This is the lower half of a spring strut that balances a crawler's camera lift and stops it at both ends. All distances run along the strut from its lower pivot.

- **Pivot:** a 6 mm pin in a 6 × 8 × 10 bush, in a 15 mm gap.
- **Rod:** 10 mm across, with a 1 mm chamfer at its end, sliding in your part. Its end lies at 25.2 mm with the lift down and 118.8 with it up. A 4 mm cross pin, 16 long and parallel to the pivot's pin, sits 6 mm further up the rod. With the lift down, the rod thickens to 16 mm at 141.2.
- **Spring:** 18.4 mm inside and 236 long when free, too slender to stand alone. It pushes with up to 146 N on a 15 × 24 × 2.5 washer whose top is at 16 mm. It can only go on over the pivot's end.

Each stop takes 300 N, about 1.5 mm past the travel. Sewage gets in everywhere. 150 a year.

A tube can guide the rod inside and the spring outside. It is turned from 6061-T6 bar, 16 mm across, which leaves the spring 1.2 mm all round, and drilled 10.2 for the rod. It ends at 138 mm, 3 short of the rod's thick part.

The bore runs down to 24 mm and ends in the drill's cone. That is the lower stop: the rod's chamfered end meets it 1.6 mm beyond its travel. For the upper one the cross pin runs in a slot 4.4 mm wide through both walls and meets its end 1.4 mm late. There 300 N presses on 2 × 2.9 × 4 mm, or 13 MPa. The slot also lets water out, and so it runs down to 22 mm, the tip of the cone. To clear the pin it could end at 25.8 mm, 1.8 above the bore's floor, but grit would stay below it, and could pack under the rod's end, which comes down to 25.2, and keep the lift from going fully down. The slot faces sideways, so a little water stays while the strut lies low; as the lift rises and the strut stands up, it runs down the cone and out with the grit. Of the 25 mm of edge round the rod's end, the slot leaves 16 to rest on the cone at the lower stop.

The pivot's end is only 14 mm across, so spring and washer pass over it, and it fits the 15 mm gap. A circlip in a 13.4 mm groove then holds the washer against the spring. The eye is drilled across for the 8 mm bush, and the whole is anodised.

CAD program (OpenSCAD, mm):

```openscad
// Strut tube.

$fn = 96;

eps = 0.01;

DRILL_POINT = tan(20) / 2;  // length of a 140 degree point, by the drill's diameter
LEAD_IN = 0.5;
LIFT_Y = 150;
LIFT_Z = 185;
LINK_GAP = 60;
LINK_L = 250;
LIFT_ANGLE = 5;
LIFT_TRAVEL = 57;
TIP_Y = LIFT_Y + LINK_L * cos(LIFT_ANGLE);
TIP_Z = LIFT_Z + LINK_L * sin(LIFT_ANGLE);
STRUT_Y = 228;
STRUT_Z = 207;
STRUT_SET = 16;
STRUT_EYE = 14;
STRUT_L = norm([TIP_Y - STRUT_SET - STRUT_Y, TIP_Z + LINK_GAP - STRUT_Z]);
TUBE_SEAT = 16;
TUBE_L = 138;
ROD_L = 141;
ROD_D = 10;
GUIDE_D = 16;
// the spring goes on over the tube's eye, and a circlip keeps its washer
SPRING_WASHER = [15, 24, 2.5];
STRUT_GROOVE = 13.4;
STRUT_CLIP_AT = TUBE_SEAT - SPRING_WASHER[2] - 1.1;
TOP_ANGLE = LIFT_ANGLE + LIFT_TRAVEL;
STRUT_STROKE = norm([LIFT_Y + LINK_L * cos(TOP_ANGLE) - STRUT_SET - STRUT_Y,
                     LIFT_Z + LINK_GAP + LINK_L * sin(TOP_ANGLE) - STRUT_Z]) - STRUT_L;
ROD_PIN_AT = 6 - ROD_L;
SLOT_W = 4.4;
TUBE_FLOOR = 24;
// centres of its round ends; the lower end reaches the tip of the bore's cone
TUBE_SLOT = [TUBE_FLOOR - 2 + SLOT_W / 2,
             round(STRUT_L + ROD_PIN_AT + STRUT_STROKE + 1.5)];
STRUT_BORE = ROD_D + 0.2;
STRUT_BUSH = 8;
EYE_CHAMFER = 1.5;
END_CHAMFER = 1.2;

module tube_section() {
    polygon([
        [0, -7],
        [STRUT_EYE / 2 - EYE_CHAMFER, -7],
        [STRUT_EYE / 2, -7 + EYE_CHAMFER],
        // DIN 471
        [STRUT_EYE / 2, STRUT_CLIP_AT],
        [STRUT_GROOVE / 2, STRUT_CLIP_AT],
        [STRUT_GROOVE / 2, STRUT_CLIP_AT + 1.1],
        [STRUT_EYE / 2, STRUT_CLIP_AT + 1.1],
        [STRUT_EYE / 2, TUBE_SEAT + LEAD_IN],
        [GUIDE_D / 2 - LEAD_IN, TUBE_SEAT + LEAD_IN],
        [GUIDE_D / 2, TUBE_SEAT + 2 * LEAD_IN],
        [GUIDE_D / 2, TUBE_L - END_CHAMFER],
        [GUIDE_D / 2 - END_CHAMFER, TUBE_L],
        [STRUT_BORE / 2, TUBE_L],
        [STRUT_BORE / 2, TUBE_FLOOR],
        [0, TUBE_FLOOR - STRUT_BORE * DRILL_POINT]
    ]);
}

// Its origin is its eye.
module strut_tube() {
    difference() {
        rotate_extrude() tube_section();

        rotate([0, 90, 0])
            cylinder(d = STRUT_BUSH, h = STRUT_EYE + 2 * eps, center = true);

        // the slot lets the water out too
        hull()
            for (z = TUBE_SLOT)
                translate([0, 0, z])
                    rotate([0, 90, 0])
                        cylinder(d = SLOT_W, h = 2 * GUIDE_D, center = true);
    }
}

strut_tube();
```
